- Carries thrust from the piston of a clutch slave cylinder to the release fork; 50,000 are needed yearly.
- Datum: the bottom of the piston's socket, on the axis.
- Socket: 4 mm spherical radius, flaring to a 10 mm mouth at 14 mm.
- Fork: 3 mm plate with its near face at 89.5 mm, a 6 mm hole, and 12 mm free behind it. The rod pushes the plate and must stay located in the hole.
- Rubber boot: end bead 3 mm wide, 9.9 mm bore, starting at 74.5 mm. It is pulled on over the fork end. Its folds leave 12.8 mm inside up to 63 mm.
- With the piston fully in, a fixed 15.6 mm rubber throat surrounds the rod at 52 mm.
- The rod leans 4° each way under 1,425 N; 2,850 N comes once as proof.
- Mud and road salt reach the fork end.

The rod is a stepped pin made in large numbers, so it is cold formed from 23MnB4 bolt steel wire: shank and ball extruded, head upset. Only the pin, shoulder and boot groove are turned. Hardening protects the ball and shoulder from wear, and zinc plating protects the exposed end.

The shank is 7.8 mm, the same as the ball, and carries 2,850/47.8 = 60 MPa axially at proof. At 4° its edge reaches 7.3 mm from the axis at the rubber throat, inside the 7.8 mm available.

A 5 mm long cone leads to the 13 mm head. The head's groove is 10.5 mm across and 3 mm wide, which stretches the boot's bead by 6%. The shoulder's edge has a 2.5 mm round, so the rod can rock on the fork, and its flat still spans the 6 mm hole. A 4 mm pin, 10 mm long, sits loosely in that hole.

The model, in OpenSCAD:

```openscad
// Pushrod.

$fn = 96;

ROD_L = 99.5;
HEAD_D = 13;
HEAD_END = 89.5;
HEAD_ROUND = 2.5;
PIN_D = 4;
PIN_ROUND = 0.5;
SHANK_D = 7.8;
SHANK_L = 67.5;
TAPER_L = 5;
ROD_GROOVE_D = 10.5;
ROD_GROOVE_Z = 74.5;
ROD_GROOVE_W = 3;

shank = SHANK_D / 2;
head = HEAD_D / 2;
groove = ROD_GROOVE_D / 2;
pin = PIN_D / 2;
groove_end = ROD_GROOVE_Z + ROD_GROOVE_W;

// points of a quarter arc about c, from angle a to angle b
function arc(c, r, a, b, n = $fn / 4) =
    [for (i = [0:n]) let (t = a + (b - a) * i / n) c + r * [cos(t), sin(t)]];

module rod() {
    rotate_extrude()
        polygon(concat(
            // ball end and shank
            arc([0, shank], shank, -90, 0),
            [
                [shank, SHANK_L],
                // head with its groove
                [head, SHANK_L + TAPER_L],
                [head, ROD_GROOVE_Z],
                [groove, ROD_GROOVE_Z],
                [groove, groove_end],
                [head, groove_end]
            ],
            arc([head - HEAD_ROUND, HEAD_END - HEAD_ROUND], HEAD_ROUND, 0, 90),
            // pin
            arc([pin + PIN_ROUND, HEAD_END + PIN_ROUND], PIN_ROUND, -90, -180),
            arc([pin - PIN_ROUND, ROD_L - PIN_ROUND], PIN_ROUND, 0, 90),
            [[0, ROD_L]]
        ));
}

rod();
```
